One panel of a robot cell's fence is wider than the rest. Three level rails, at top, middle and bottom, tie its two upright stiles together and carry the mesh. Design the rail.

- Stiles: 31.75 mm square tube with a 1.6 wall, 1,220.7 apart face to face.
- The mesh lies flat on the front of stiles and rails alike.
- A person may lean on the middle of a rail with 500 N. It should give no more than about 5 mm.
- The panel is lifted off by hand for service.
- 150 rails a year.

The mesh asks for rails as deep as the stiles, so I stay with 31.75 square tube. The question is whether a 1.6 wall is enough. Over 1,220.7, 500 N in the middle gives 153 N m on a modulus of 1,780 mm³, or 86 MPa, and the rail bends by about 3 mm. It is enough, and a heavier wall would only make the panel harder to lift.

The rail is S235, sawn square to 1,220.7, so that it butts between the stiles and its ends are closed by them. It has no holes, as the mesh is welded to it.

CAD program (CadQuery, mm):

```python
"""Wide rail."""

import cadquery as cq

POST_W = 50.8
FRAME_W = 31.75
BAY = 1335  # post to post

w = h = FRAME_W
wall = 1.6
length = BAY - POST_W - 2 * FRAME_W

outer = cq.Workplane("XY").rect(w, h).extrude(length).edges("|Z").fillet(1.5 * wall)
inner = (
    cq.Workplane("XY")
    .rect(w - 2 * wall, h - 2 * wall)
    .extrude(length)
    .edges("|Z")
    .fillet(0.5 * wall)
)

result = outer.cut(inner)
```
